Closes the outlet under a 20-litre spray tank and carries the suction fittings. Measure from the rim of the tank's neck, which points down.

The neck is 20 long with an M60 x 2 outside thread and a 44 mm mouth. Its rim is a narrow ring, 51 across. A flat rubber gasket, 59.5 x 44 x 2, goes between and should be squeezed to 1.6 by hand. A G1/4 elbow screws in from below: its stub is 8 long, and an O-ring under its 19 mm hexagon needs a flat face. A strainer with the same thread, also 8 long, screws in from the tank's side. The liquid's head in a jolt is 0.06 bar. Pesticides and fertiliser stand in it for hours. 300 a year.

Pressure hardly matters: 0.06 bar over the 51 mm ring is 12 N. Chemicals and threads decide. HDPE resists farm sprays, and 300 a year can be turned from bar without a mould.

The skirt is 68 across, which leaves 4 mm of wall outside the M60 thread, and 17 deep. With the gasket squeezed, the neck offers 21.6, so the skirt ends 4.6 short of the tank and the cap always tightens on the gasket first.

The floor is 4 thick, too little for two 8 mm threads. A boss, 26 across, adds 13, and one G1/4 thread runs through all 17. Elbow and strainer use 8 each, so they meet with 1 mm between them. The boss's end is faced flat and is wider than the elbow's hexagon, so the O-ring has its seat.

The skirt side is turned first, then the piece is turned round for boss and tapping.

CAD program (CadQuery, mm):

```python
"""Outlet cap, drawn upside down: +Z points down, away from the tank, and z = 0 lies 1.6 below the neck's rim when the gasket is squeezed."""

import cadquery as cq

NECK_D = 60
CAP_WALL, CAP_SKIRT = 4, 17
ELBOW_THREAD = 13.2
CAP_BOSS = 13
CAP_BOSS_D = 26


def screw_cap():
    """The gasket's seat is at z = 0, and the skirt hangs below it; its knurl is not drawn"""
    r = NECK_D / 2 + CAP_WALL
    return (
        cq.Workplane("XY", origin=(0, 0, -CAP_SKIRT))
        .circle(r)
        .extrude(CAP_SKIRT + CAP_WALL)
        .faces(">Z")
        .chamfer(1.5)
        .faces("<Z")
        .chamfer(0.5)
        .cut(cq.Workplane("XY").circle(NECK_D / 2).extrude(-CAP_SKIRT))
    )


plain = screw_cap()
boss = cq.Workplane("XY").circle(CAP_BOSS_D / 2).extrude(CAP_WALL + CAP_BOSS)
cap = plain.union(boss).faces(">Z").workplane(origin=(0, 0, 0)).hole(ELBOW_THREAD)

result = cap
```
